- Goes into a stator slot after winding. It must shut the slot's mouth and part the two coils that share the slot, which may belong to different phases of a 400 V drive.
- Stator: 12 slots, between parallel-sided teeth 10.5 mm wide. The liner is 0.5 mm thick, so its side walls stand 5.75 mm from the middle of each tooth.
- Slot mouth: 3 mm wide. Beside it the liner's two lips lie on the tooth tips, their upper faces 34 mm from the axis.
- Coils begin just over 35 mm from the axis and leave a lane 2.8 mm wide between them. The liner's wall closes the lane at 54.5 mm.
- Stack: 110 mm long, pushed in from one end.
- Outside the stack the coils' ends rise up to 11.9 mm, with outer corners of about R9. A board lies 15 mm beyond the stack.
- Resin must still flow into the lane. Class F heat.
- 60,000 a year.

Two jobs in one slot lead to a T section, the same along its length: a PPSU profile, cut to length.

The foot is 1 mm thick and fills the space between the lips and the coils. It spans both lips, so the mouth is shut and the wire cannot work its way out to the rotor.

The blade stands in the middle of the 2.8 mm lane. At 1 mm thick it leaves 0.9 mm on each side for resin. Its edge stops 0.4 mm short of the liner, so the wedge does not jam as it is pushed in.

The wedge is 126 mm long and stands 8 mm out at each end. By there the rounded outer corners of the coils have drawn apart to nearly 6 mm, and 7 mm remain to the board.

The model, in OpenSCAD:

```openscad
// Slot wedge. Pushed in after winding.

$fn = 96;

STACK_L = 110;
TEETH = 12;
TOOTH_W = 10.5;
SHOE_AT = 33.5;
YOKE_AT = 55;
HALF_PITCH = 180 / TEETH;
LINER_T = 0.5;
WEDGE_T = 1;
WEDGE_OVER = 8;
WEDGE_SHORT = 0.4;  // from the blade's edge to the liner

function turned(p, degrees) =
    let (c = cos(degrees), s = sin(degrees))
    [p.x * c - p.y * s, p.x * s + p.y * c];

function unit(v) = v / norm(v);

// The points of the arc that rounds the corner c between its neighbours.
function corner_arc(before, c, after, r) =
    let (
        a = unit(before - c),
        b = unit(after - c),
        half_angle = acos(a * b) / 2,
        centre = c + unit(a + b) * r / sin(half_angle),
        start = c + a * r / tan(half_angle) - centre,
        sweep = -sign(cross(a, b)) * (180 - 2 * half_angle),
        steps = $fn / 4
    )
    [for (i = [0 : steps]) centre + turned(start, sweep * i / steps)];

// A face from corners [x, y, radius].
module outline(corners) {
    n = len(corners);
    xy = [for (c = corners) [c.x, c.y]];
    polygon([
        for (i = [0 : n - 1])
            let (r = corners[i][2])
            each r > 0
                ? corner_arc(xy[(i + n - 1) % n], xy[i], xy[(i + 1) % n], r)
                : [xy[i]]
    ]);
}

// The place at the radius u of a tooth that lies so far from the middle of its slot.
function beside_middle(u, off, r = 0) =
    [u, u * tan(HALF_PITCH) - off / cos(HALF_PITCH), r];

// Corners [u, v, radius] on one side of a slot, then their mirror images, back to the start.
function both_sides(half) = [
    each half,
    for (i = [len(half) - 1 : -1 : 0])
        let (c = half[i], p = turned([c.x, -c.y], 2 * HALF_PITCH))
        [p.x, p.y, c[2]]
];

// The wedge's foot shuts the slot's mouth over both lips of the liner, and its blade parts the two coils.
function wedge_corners() =
    let (
        lip = SHOE_AT + LINER_T,
        tooth = TOOTH_W / 2 + LINER_T + 0.05,
        edge = YOKE_AT - LINER_T - WEDGE_SHORT,
        half = [
            [lip, tooth, 0.4],
            [lip + WEDGE_T, tooth, 0.4],
            beside_middle(lip + WEDGE_T, WEDGE_T / 2),
            beside_middle(edge, WEDGE_T / 2, 0.3)
        ]
    )
    [beside_middle(lip, 0), each both_sides(half)];

module wedge() {
    linear_extrude(height = STACK_L + 2 * WEDGE_OVER)
        outline(wedge_corners());
}

wedge();
```
